Between a lid's front right corner and its right-hand latch, a short stretch of the front wall's edge needs closing, and has to receive the base's tongue. Distances run inward from the lid's outer right side and away from the lid joint.

The wall is 4.2 mm plywood, its edge 3.9 mm from the joint. The tongue is 3 mm wide at its root and 2 mm high, its flanks lean in 10 degrees, and it is centred 2.25 mm behind the wall's outer face; give it 0.4 mm a side. The corner's upright ends at 19 mm. A steel corner brace lies on the wall up to 33 mm, with a 3 mm rivet at 26.5 mm, 10.2 mm from the joint. Along the joint its lip reaches 0.5 mm behind the wall's outer face. The latch's flange lies on the wall from 44.5 mm, with a rivet at 49 mm, 12 mm from the joint; its pocket starts at 55.5 mm. Behind the wall's outer face 10 mm are free.

The latch presses this joint with up to 80 N. 10,000 a year.

Only 36.5 mm lies between upright and latch pocket, and steel covers most of it. I use a 6063 extrusion, sawn to 35.1 mm and anodised, with a 4.5 mm slot for the plywood on one side and a groove on the other. The groove is 3.8 mm wide at the mouth and 2.3 mm deep, so the tongue's tip never bottoms. A 1.5 mm web separates it from the slot.

Brace and flange both need to lie on the wall, and the brace's lip reaches 0.5 mm behind its face, so the outer 2.2 mm of the section is milled off for 13.8 mm at the corner end and 10.4 mm at the latch end. This also takes away the groove's outer flank there, so only the middle guides the tongue on both sides. The full section survives over 10.9 mm in the middle, which fills the visible gap between the two steel pieces.

Both rivets pass through the inner leg, which is 17 mm long and thickened to 3 mm there. With a 3.3 mm hole at each end, the piece ties brace and latch together.

CAD program (FreeCAD, mm):

```python
"""Lid right stub rim.

x = 0 is the middle of the case's width, and the lid's outer right side lies at x = -215.
y = 0 is the lid joint, and the lid lies toward -y. z points out of the wall, whose outer face lies at z = 2.25.
"""

import math
import FreeCAD as App
import Part
from FreeCAD import Vector

WIDTH = 430
T = 1  # sheet of the corner brace and the latch
PLAY = 0.2
SLACK = 0.4
WALL, LEG, SLOT, EDGE_R, DIE_R = 1.5, 18, 4.5, 2, 0.4  # profile of the corner's upright, partly shared by the rim
CHANNEL = SLOT + 2 * WALL
RIM, TONGUE_W, GROOVE, FLANK = 13, 3, 2.3, 80
RIM_INNER, LAND, LAND_W = 17, 1.5, 12
RIM_NOTCH = EDGE_R + PLAY
RIM_WEB = GROOVE + WALL  # from the joint to the floor of the slot
CAP_RIVET = 26.5
RIM_BRACE = 32
RIM_BRACE_RIVET = 10.2
WIDE_HOLE = 3.3
LATCH_X = 132
DISH_W = 77
POCKET_W = 53
DISH_RIM_HOLE = 34, -12


def rim_section(x):
    """The lid's rim has the groove; y is 0 at the joint and negative into the lid."""
    mouth = TONGUE_W / 2 + SLACK
    floor = mouth - GROOVE / math.tan(math.radians(FLANK))
    land = LAND_W - RIM_INNER
    points = [
        (0, -CHANNEL / 2),
        (land, -CHANNEL / 2),
        (land, -CHANNEL / 2 - LAND),
        (-RIM_INNER, -CHANNEL / 2 - LAND),
        (-RIM_INNER, -SLOT / 2),
        (-RIM_WEB, -SLOT / 2),
        (-RIM_WEB, SLOT / 2),
        (-RIM, SLOT / 2),
        (-RIM, CHANNEL / 2),
        (0, CHANNEL / 2),
        (0, mouth),
        (-GROOVE, floor),
        (-GROOVE, -floor),
        (0, -mouth),
    ]
    return Part.Face(Part.makePolygon([Vector(x, y, z) for y, z in points + points[:1]]))


# A rim's end, along its wall: its tip, the shoulder of its notch, and its rivet.
brace_end = (
    -(WIDTH / 2 - T - LEG - SLACK),
    -(WIDTH / 2 - RIM_BRACE - T - PLAY),
    (-(WIDTH / 2 - CAP_RIVET), -RIM_BRACE_RIVET),
)
dish_end = (
    -LATCH_X - (POCKET_W / 2 + 2 * T),
    -LATCH_X - (DISH_W / 2 + SLACK),
    (-LATCH_X - DISH_RIM_HOLE[0], DISH_RIM_HOLE[1]),
)

tips, shoulders, rivets = zip(brace_end, dish_end)
part = rim_section(tips[0]).extrude(Vector(tips[1] - tips[0], 0, 0))
long_edges = [edge for edge in part.Edges if edge.BoundBox.XLength > 1]
part = part.makeFillet(DIE_R, long_edges)

for tip, shoulder in zip(tips, shoulders):
    length = abs(tip - shoulder)
    notch = Part.makeBox(
        2 * length,
        2 * RIM_INNER,
        2 * RIM_NOTCH,
        Vector(tip - length, -RIM_INNER, CHANNEL / 2 - RIM_NOTCH),
    )
    part = part.cut(notch)

for x, y in rivets:
    part = part.cut(Part.makeCylinder(WIDE_HOLE / 2, 2 * CHANNEL, Vector(x, y, -CHANNEL)))

result = part
Part.show(result)
```
